Two cams under each press of a strip-handling machine lift the strip's rails once a stroke. We need the shaft that carries them. Positions are along the shaft, in mm from the middle between its two bearing walls.
- Bearings: two 6004, bore 20, each from 78 to 90 either side of the middle.
- Cams: bore 20, from 90 to 127 on both sides, their hubs against the bearings. Each has an M5 set screw at 98.
- Belt pulley: bore 20, from -140 to -168, M5 set screw at -144. It must slip off the end for a belt change.
- In time, all three set screws point the same way. Both cams must lift together, or the rails tilt.
- Torque 0.75 N m (100 N on a 7.5 mm lever), at up to 100 rpm.
- Two presses a machine, 40 machines a year.

Everything on this shaft has a 20 mm bore, so it is one plain diameter from end to end, 296 mm long. Cams, bearings and pulley all slide on from the ends. No shoulders are needed, because the cam hubs stand against the bearings and hold the shaft lengthwise. A plain bar can also be ground centreless.

Three flats, 10 mm long and 1 deep, lie under the set screws at -144, -98 and 98. They are milled in one set-up and face the same way, so they time both cams and the pulley without any adjusting. A screw's mark on a flat also stays below the round surface, and the pulley still slips off.

The torque asks little of C45: 0.75 N m in a 20 mm shaft is 16T/(πd³), about 0.5 MPa. The shaft runs in ball bearings, so its surface needs no hardening. Both ends have 1 mm chamfers to lead the bearings on.

CAD program (build123d, mm):

```python
"""Cam shaft."""

from build123d import *

def row(count, pitch, middle=0):
    """Evenly spaced values about a middle."""
    return [middle + (k - (count - 1) / 2) * pitch for k in range(count)]


CHEEK_IN = 60
CHEEK_T = 30
CHEEK_OUT = CHEEK_IN + CHEEK_T
STUB_D = 20
FLAT = 1
PULLEY_FACE = 17
PULLEY_FLANGE = (51, 1.5)
PULLEY_HUB = (33, 8)
PULLEY_L = PULLEY_HUB[1] + 2 * PULLEY_FLANGE[1] + PULLEY_FACE
CAM_PULLEY_X = -140  # the inner end of the pulley's hub
RAIL_CAM_HUB = 27
CAM_T = 10
CAM_SCREW_Z = 8
ADD, CUT = Mode.ADD, Mode.SUBTRACT


def block(x0, x1, y0, y1, z0, z1, mode=ADD):
    with Locations(((x0 + x1) / 2, (y0 + y1) / 2, (z0 + z1) / 2)):
        Box(abs(x1 - x0), abs(y1 - y0), abs(z1 - z0), mode=mode)


def turned(profile, mode=ADD, at=(0, 0)):
    """An outline of corners (diameter, z), revolved about an upright axis."""
    with BuildSketch(Plane(at, x_dir=(1, 0, 0), z_dir=(0, -1, 0))) as sketch:
        Polygon(*[(d / 2, z) for d, z in profile], align=None)
    revolve(sketch.sketch, Axis((*at, 0), (0, 0, 1)), mode=mode)


def pin(d, z0, z1, edge=0.5):
    turned([(0, z0), (d - 2 * edge, z0), (d, z0 + edge), (d, z1 - edge), (d - 2 * edge, z1), (0, z1)])


def cam_shaft_flats():
    """They time both cams and the pulley."""
    hub = PULLEY_HUB[1] / 2
    return [row(2, 10, z) for z in (CAM_PULLEY_X - hub, -CHEEK_OUT - CAM_SCREW_Z, CHEEK_OUT + CAM_SCREW_Z)]


with BuildPart() as shaft:
    pin(STUB_D, CAM_PULLEY_X - PULLEY_L, CHEEK_OUT + RAIL_CAM_HUB + CAM_T + 1, 1)
    for span in cam_shaft_flats():
        block(-STUB_D, STUB_D, STUB_D / 2 - FLAT, STUB_D, *span, CUT)

result = shaft.part
```
